- Job: floor and left side of the prize chute in a claw crane. It brings a dropped plush toy, up to 300 mm long and 0.5 kg, to rest behind a round outlet in the front.
- Datum: floor under the cabinet's middle; x right, y back, z up, in mm.
- Toys fall through a mouth from x -371 to -89 and y -316 to 4, in a deck whose underside is at z 790. On the left the deck rests on a 1 mm steel lip from x -391 to -371, whose underside is at z 789.
- Front panel's inside face: y -369. Chute's back wall: y 130.
- The hood opposite has a corner at x -88, z 580. Its right wall has its inner face at x 160 and ends at z 97.
- Outlet: 255 across, centred at x 0, z 308.
- A 3.6 mm lamp lead must cross into the chute near y -356, z 308.
- Room: cabinet floor at z 91, left skin at x -424.
- Indoor use; 300 a year.

The toy's 300 mm length governs. One 1 mm DC01 sheet, laser-cut and folded twice, makes wall, slope and floor, so no seam crosses the toy's path.

- The wall stands at x -372, 1 mm outside the mouth's edge, so a falling toy meets no ledge. It stops at z 788, 2 mm under the deck and 1 mm under the lip that carries it.
- The slope runs from z 470 down to x -160, z 105. That is 60°, steep enough for plush on paint, and it leaves about 302 mm square to the slope at the hood's corner.
- The floor at z 105 is 320 mm wide, so a long toy can lie across it. It lies below the outlet's lower edge at z 180, so the toy does not roll out.
- The sheet is 499 mm long and meets the front panel and back wall, where it is welded and then powder-coated with the base.
- An 11 mm hole in the slope takes a grommet for the lamp lead.

The part in build123d (millimetres):

```python
"""Chute slide."""

import math
from build123d import *

Y = Vector(0, 1, 0)
Z = Vector(0, 0, 1)
GROMMET_HOLE = 11
DEPTH = 900
CONSOLE_DEPTH = 160
HD = (DEPTH - CONSOLE_DEPTH) / 2
T = 1
DECK_Z = 790
CHUTE_LEFT = -372
CHUTE_BACK = 130
BAY_X, BAY_Z, CHUTE_TOP = 160, 105, DECK_Z - 2
SLIDE_TOP = 470
RING_Z = 308
RING_LEAD_Y = 14 - HD


def on(point, way, x=None):
    """A place at a point, with its z along way."""
    return Location(Plane(origin=point, z_dir=way, x_dir=x))


def face_on(y):
    """The plane of x and z at y; it looks toward -y."""
    return Plane.XZ.offset(-y)


def pierce(points, d, way, depth=8):
    """Round holes, centred on the points."""
    with Locations(*[on(p, way) for p in points]):
        Cylinder(d / 2, depth, mode=Mode.SUBTRACT)


def fold(plane, points, t, length, radius=None):
    """Folded sheet: points run along one face, the metal lies to their left. radius: inside radii other than t, by corner."""
    points = [Vector(*p) for p in points]
    ways = [(b - a).normalized() for a, b in zip(points, points[1:])]
    faces = []
    for shift in (0, t):
        edges, here = [], points[0] + Z.cross(ways[0]) * shift
        for k, (u, v) in enumerate(zip(ways, ways[1:]), 1):
            turn, half = math.copysign(1, u.cross(v).Z), math.radians(u.get_angle(v)) / 2
            inside = (radius or {}).get(k, t)
            r = inside + t if turn > 0 else inside
            centre = points[k] - u * r * math.tan(half) + Z.cross(u) * r * turn
            arc = [centre - Z.cross(w) * (r * turn - shift) for w in (u, (u + v).normalized(), v)]
            edges += [Edge.make_line(here, arc[0]), Edge.make_three_point_arc(*arc)]
            here = arc[2]
        faces.append(edges + [Edge.make_line(here, points[-1] + Z.cross(ways[-1]) * shift)])
    ends = [Edge.make_line(faces[0][k] @ u, faces[1][k] @ u) for k, u in ((0, 0), (-1, 1))]
    extrude(plane * Face(Wire(faces[0] + faces[1] + ends)), amount=length, dir=plane.z_dir)


SLOPE = Vector(CHUTE_LEFT + BAY_X, 0, SLIDE_TOP - BAY_Z)
SLIDE_LEAD = Vector(-BAY_X, RING_LEAD_Y, BAY_Z) + SLOPE * (RING_Z - BAY_Z) / SLOPE.Z

with BuildPart() as slide:
    fold(face_on(CHUTE_BACK), [(BAY_X, BAY_Z), (-BAY_X, BAY_Z), (CHUTE_LEFT, SLIDE_TOP), (CHUTE_LEFT, CHUTE_TOP)], T, HD - T + CHUTE_BACK)
    pierce([SLIDE_LEAD], GROMMET_HOLE, SLOPE.cross(Y))

result = slide.part
```
